Sixteen flat cables leave an outdoor box (IP65, -40 to +60 °C) through its seam, and this part seals round them. Cables are 2 x 3 or 2 x 5 mm, standing on edge, with plugs fitted, so they can't be threaded. Some places stay empty for years and must be tight too.

It sits in a pocket 113 x 13.6 mm at its floor, opening 1 degree a side, 7.5 mm deep to the seam. From the pocket's floor and middle: cables lie at 7.1 mm pitch with their undersides 1.5 mm up, crossing the short way. The lid's rim closes at 7.5 mm. The box's sealing tongue meets the pocket at both ends, 2.8 mm wide, 4.95 mm inward of the middle and 10.4 mm high, and has to carry on unbroken under the lid's sponge gasket. Volume is 50,000 a year.

Since the cables must go in sideways, the seal is a single EPDM strip of about 50 Shore A with a slit over each cable's channel. It is 115.4 x 15.1 mm, so the pocket squeezes it 10% across and 2% along at the floor, and that closes the slits.

One channel cannot suit both cables. The outer half is 2.8 mm high for the 3 mm cable and the inner half 4.8 mm for the 5 mm one, both 1.8 mm wide. A 1 mm skin between the halves closes an empty place.

The top is moulded level with the seam, and the squeeze swells it up to the lid's lip. It also carries its own length of the tongue.

The strip is compression moulded whole, parted at the 0.8 mm lead-in round its foot to keep flash off the tongue. The channels are formed by two combs of cores, one from each long side, which draw out sideways before the strip is lifted out. The slits are then cut by knives; blades that thin would not last in a mould. They stop 1.8 mm above the underside, which holds the strip together.

The part in FreeCAD (millimetres):

```python
"""Drop seal. Drawn unsqueezed: the pocket presses its slits shut and swells it up to the lid's lip. A drop is pressed down a slit into its channel.
Drawn in its place in the box: the pocket's middle is at x 35.5, y -148, its floor at z 37.5, and -y points out of the box."""

from math import radians, tan

import FreeCAD as App
import Part
from FreeCAD import Vector

WALL = 2.8
SEAM = 45
RIM_TOP = 55
RIM_X = 109
RIM_Y = 147
RIM_R = 16
LIP = 1.7
GROOVE = 4.5
GASKET_H = 7
SQUEEZE = 0.38
TONGUE_W = 2.8
TONGUE_DRAFT = 2
SEAL_LINE, GROOVE_TOP = LIP + GROOVE / 2, RIM_TOP - WALL
GASKET_Z = GROOVE_TOP - GASKET_H
TONGUE_TOP = GASKET_Z + SQUEEZE * GASKET_H
DROPS = 16
DROP_PITCH = 7.1
DROP_DEPTH = 6
COMB_X = 35.5
SEAL, SEAL_Y = (113, 13.6), -148
SEAL_H, SEAL_OVER, SEAL_LEAD, SKIN, SLIT = 7.5, (2.4, 1.5), 0.8, 1, 0.2
CHANNEL_W, CHANNEL_HS = 1.8, (2.8, 4.8)  # the outer half seals on a 2 x 3 drop, the inner on a 2 x 5
DROP_Z = SEAM - DROP_DEPTH
SLIT_L, SLIT_Z = 2 * SEAL[1], DROP_Z + 0.3  # the knives' stroke across the seal, and the height of their tips
DROP_XS = [COMB_X + (i - (DROPS - 1) / 2) * DROP_PITCH for i in range(DROPS)]


def tongue():
    """One side of a wall that thins towards its top, and the rim's corner that the seal's end just reaches."""
    corner_x, corner_y = RIM_X - RIM_R, RIM_R - RIM_Y
    middle = SEAL_LINE - RIM_Y
    bottom = TONGUE_W / 2
    top = bottom - (TONGUE_TOP - SEAM) * tan(radians(TONGUE_DRAFT))
    section = Part.Face(Part.makePolygon([
        Vector(corner_x, middle - bottom, SEAM),
        Vector(corner_x, middle + bottom, SEAM),
        Vector(corner_x, middle + top, TONGUE_TOP),
        Vector(corner_x, middle - top, TONGUE_TOP),
        Vector(corner_x, middle - bottom, SEAM),
    ]))
    side = section.extrude(Vector(-2 * corner_x, 0, 0))
    corner = section.revolve(Vector(corner_x, corner_y, 0), Vector(0, 0, 1), 90)
    return side.fuse(corner)


def channel(x, y, height, length):
    """An upright slot, run along y from its end at the skin."""
    r = CHANNEL_W / 2
    low, high = DROP_Z + 0.1 + r, DROP_Z + 0.1 + height - r
    outline = Part.Wire([
        Part.LineSegment(Vector(x + r, y, low), Vector(x + r, y, high)).toShape(),
        Part.Arc(Vector(x + r, y, high), Vector(x, y, high + r), Vector(x - r, y, high)).toShape(),
        Part.LineSegment(Vector(x - r, y, high), Vector(x - r, y, low)).toShape(),
        Part.Arc(Vector(x - r, y, low), Vector(x, y, low - r), Vector(x + r, y, low)).toShape(),
    ])
    return Part.Face(outline).extrude(Vector(0, length, 0))


def drop_seal_body():
    """The strip as moulded, before it is slit. An unused channel is closed by the skin between its halves."""
    size, low = (SEAL[0] + SEAL_OVER[0], SEAL[1] + SEAL_OVER[1]), SEAM - SEAL_H
    x, y = COMB_X - size[0] / 2, SEAL_Y - size[1] / 2
    strip = Part.makeBox(size[0], size[1], TONGUE_TOP - SEAM, Vector(x, y, SEAM)).common(tongue())
    body = Part.makeBox(size[0], size[1], SEAL_H, Vector(x, y, low))
    lead = [edge for edge in body.Edges if edge.BoundBox.ZMax < low + SEAL_H / 2]
    body = body.makeChamfer(SEAL_LEAD, lead).fuse(strip).removeSplitter()
    for side, height in zip((1, -1), CHANNEL_HS):
        channels = [channel(x, SEAL_Y - side * SKIN / 2, height, -side * SEAL[1]) for x in DROP_XS]
        body = body.cut(channels)
    return body


# Knife cuts, which take no rubber away, are drawn as wide as the knife
slits = [
    Part.makeBox(SLIT, SLIT_L, TONGUE_TOP - SLIT_Z, Vector(x - SLIT / 2, SEAL_Y - SLIT_L / 2, SLIT_Z))
    for x in DROP_XS
]

result = drop_seal_body().cut(slits).removeSplitter()
Part.show(result)
```
